- Forms the sides and roof of the air duct behind a wall-hung inverter, and carries its 330 N from the hanger to the tub.
- Datum: x from the middle, y rearward from the tub's back, z up from the fan tray's top.
- Tub: 415 mm wide, top at z 486.5, corners R18.5. M5 studs: x ±194.5, z 47, 242, 437.
- Hanger: M4 screws from outside, both sides, y 76, z 390 and 412. It rests on its wall bracket at y 104, ends at z 424, and also pulls rearward with an estimated 90 N. Two M4 locking screws go through it into the bracket from above, x ±140, y 104.
- Wall: y 117.
- Back cover: lies at y 92; M4 screws from outside, y 76, z 104, 224, 344.
- Fan tray: M4 screws from below, x ±194.5, y 22 and 78. It must come off on the wall.
- Inside stand a heat sink, 364 mm wide, and a choke box, both reaching y 91.
- 150 m³/h enters from below and leaves at the top, where fingers must stay out.
- Outdoors. 20,000 a year.

One strip of 2 mm 5052, bent to an upside-down U, makes both sides and the roof without a joint. It is cut flat by laser, its flanges and feet are bent, and the two top corners are rolled to the tub's R18.5. Powder coat protects it outdoors.

The weight comes in at four hanger screws, 330 / 4 = 83 N each, and leaves through six studs, 55 N each. The hanger rests 28 mm behind its screws, so each pair, 22 mm apart, also takes a couple: 330 × 28 / (2 × 22) = 210 N on each screw. With its quarter of the rearward pull, a screw carries about 250 N. Its nut sits only 0.9 mm deep in a 5.4 mm hole, so the sheet there bears 250 / (0.9 × 5.4) = 51 MPa, far below the 190 MPa at which 5052-H32 yields. The studs pass 20 mm flanges turned inward along the sides. These stop 12 mm below the rolled corners, so the rolling does not reach them.

Up to z 426 the duct is 92 mm deep and clears sink and choke box by 1 mm, so little air slips past behind the fins.

The roof has 72 slots of 32×5 mm, together 111 cm². 150 m³/h passes them at 3.7 m/s, and 5 mm is too narrow for a finger.

A strip that ends at y 92 all the way up leaves the rear open for 60 mm between hanger and roof. Some air leaves there, and fingers get in through the 25 mm between shroud and wall. So the strip reaches 21 mm further back, to y 113, over the roof, the corners and the sides down to z 426, which leaves 4 mm to the wall and 2 mm to the hanger. Two 10 mm holes in the roof, x ±140, y 104, let the locking screws and their driver through, and are narrower than the 12 mm test finger.

Two feet carry the fan tray. All M4 screws into the shroud go into clinched nuts, because no hand reaches inside once the duct is closed.

CAD program (FreeCAD, mm):

```python
"""Shroud. Here y is the brief's y plus 162, and z the brief's z plus 168."""

import math

import FreeCAD as App
import Part
from FreeCAD import Vector

SHEET = 2  # thickness of the shroud's sheet
WIDE = {3: 4, 4: 5, 5: 6}  # clearance holes across bends and in long patterns
CLINCH_HOLE = 5.4
WIDTH = 422
HEIGHT = 658
CORNER = 22
TUB_INSET = 3.5
TUB_W, TUB_R = WIDTH - 2 * TUB_INSET, CORNER - TUB_INSET
SIDE_X = TUB_W / 2
ROOF_Z = HEIGHT - TUB_INSET
BACK_Y = 162  # outside of the tub's back
SHROUD_Y, SHROUD_Z, SHROUD_FLANGE = 254, 168, 20
SHROUD_STUDS = [(s * 194.5, z) for s in (-1, 1) for z in (215, 410, 605)]
SHROUD_FLANGE_Z = (196, 624)
SHROUD_FOOT_Y = 172
REAR_Y, REAR_Z = 275, 594  # above the hanger the strip reaches so far back, to keep fingers out
SLOT_L, SLOT_W, SLOT_PITCH, SLOT_COUNT = 32, 5, (36.5, 9), (9, 8)
DUCT_Y = (BACK_Y + SHROUD_Y) / 2
EAR_SCREW_Y = 238
BACK_COVER_SCREWS = (272, 392, 512)
HANGER_SCREWS = (558, 580)
TRAY_SCREWS = [(s * 194.5, y) for s in (-1, 1) for y in (184, 240)]
LOCK_SCREWS, LOCK_HOLE = [(x, 266) for x in (-140, 140)], 10  # screws and driver pass the roof


def folded(start, corner, end, thickness):
    """The section of a sheet whose middle follows the line, bent square with an inside radius of one thickness."""
    u = (start - corner).normalize()
    v = (end - corner).normalize()
    center = corner + (u + v) * (1.5 * thickness)
    diagonal = (u + v) * (1 / math.sqrt(2))
    half = thickness / 2
    outer, inner = 2 * thickness, thickness
    a, b = start - v * half, center - v * outer
    c, d = center - u * outer, end - u * half
    e, f = end + u * half, center - u * inner
    g, h = center - v * inner, start + v * half
    edges = [
        Part.LineSegment(a, b).toShape(),
        Part.Arc(b, center - diagonal * outer, c).toShape(),
        Part.LineSegment(c, d).toShape(),
        Part.LineSegment(d, e).toShape(),
        Part.LineSegment(e, f).toShape(),
        Part.Arc(f, center - diagonal * inner, g).toShape(),
        Part.LineSegment(g, h).toShape(),
        Part.LineSegment(h, a).toShape(),
    ]
    return Part.Face(Part.Wire(edges))


def hood(inset):
    """A block over the shroud's depth with the tub's two upper corners rounded."""
    x, top, bottom = SIDE_X - inset, ROOF_Z - inset, SHROUD_Z + 3 * SHEET
    block = Part.makeBox(2 * x, REAR_Y - BACK_Y, top - bottom, Vector(-x, BACK_Y, bottom))
    corners = [
        e for e in block.Edges
        if abs(abs(e.CenterOfMass.x) - x) < 0.01 and abs(e.CenterOfMass.z - top) < 0.01
    ]
    return block.makeFillet(TUB_R - inset, corners)


skin = SIDE_X - SHEET / 2
shroud = hood(0).cut(hood(SHEET))

# room for back cover and hanger
room = Part.makeBox(
    WIDTH, REAR_Y - SHROUD_Y + SHEET, REAR_Z - SHROUD_Z,
    Vector(-WIDTH / 2, SHROUD_Y, SHROUD_Z),
)
shroud = shroud.cut(room)

# bend reliefs
low, high = SHROUD_FLANGE_Z
relief = Part.makeBox(
    WIDTH, 6 * SHEET, high - low + 3 * SHEET,
    Vector(-WIDTH / 2, BACK_Y - 3 * SHEET, low - 1.5 * SHEET),
)
shroud = shroud.cut(relief)

bends = []
for s in (-1, 1):
    inner = s * (SIDE_X - SHROUD_FLANGE)
    flange = folded(
        Vector(s * skin, BACK_Y + 3 * SHEET, low),
        Vector(s * skin, BACK_Y + SHEET / 2, low),
        Vector(inner, BACK_Y + SHEET / 2, low),
        SHEET,
    )
    bends.append(flange.extrude(Vector(0, 0, high - low)))
    foot = folded(
        Vector(s * skin, SHROUD_Y, SHROUD_Z + 3 * SHEET),
        Vector(s * skin, SHROUD_Y, SHROUD_Z + SHEET / 2),
        Vector(inner, SHROUD_Y, SHROUD_Z + SHEET / 2),
        SHEET,
    )
    bends.append(foot.extrude(Vector(0, SHROUD_FOOT_Y - SHROUD_Y, 0)))
shroud = shroud.multiFuse(bends).removeSplitter()

# slots in the roof
r = SLOT_W / 2
x = SLOT_L / 2 - r
slot_wire = Part.Wire([
    Part.LineSegment(Vector(-x, -r, 0), Vector(x, -r, 0)).toShape(),
    Part.Arc(Vector(x, -r, 0), Vector(x + r, 0, 0), Vector(x, r, 0)).toShape(),
    Part.LineSegment(Vector(x, r, 0), Vector(-x, r, 0)).toShape(),
    Part.Arc(Vector(-x, r, 0), Vector(-x - r, 0, 0), Vector(-x, -r, 0)).toShape(),
])
slot = Part.Face(slot_wire).extrude(Vector(0, 0, SHEET))
holes = []
for i in range(SLOT_COUNT[0]):
    for j in range(SLOT_COUNT[1]):
        holes.append(slot.translated(Vector(
            (i - (SLOT_COUNT[0] - 1) / 2) * SLOT_PITCH[0],
            DUCT_Y + (j - (SLOT_COUNT[1] - 1) / 2) * SLOT_PITCH[1],
            ROOF_Z - SHEET,
        )))

for x, z in SHROUD_STUDS:
    holes.append(Part.makeCylinder(WIDE[5] / 2, SHEET, Vector(x, BACK_Y, z), Vector(0, 1, 0)))
for x, y in TRAY_SCREWS:
    holes.append(Part.makeCylinder(CLINCH_HOLE / 2, SHEET, Vector(x, y, SHROUD_Z)))
for x, y in LOCK_SCREWS:
    holes.append(Part.makeCylinder(LOCK_HOLE / 2, SHEET, Vector(x, y, ROOF_Z - SHEET)))
for z in BACK_COVER_SCREWS + HANGER_SCREWS:
    holes.append(Part.makeCylinder(CLINCH_HOLE / 2, TUB_W, Vector(-SIDE_X, EAR_SCREW_Y, z), Vector(1, 0, 0)))
shroud = shroud.cut(holes)

result = shroud
Part.show(result)
```
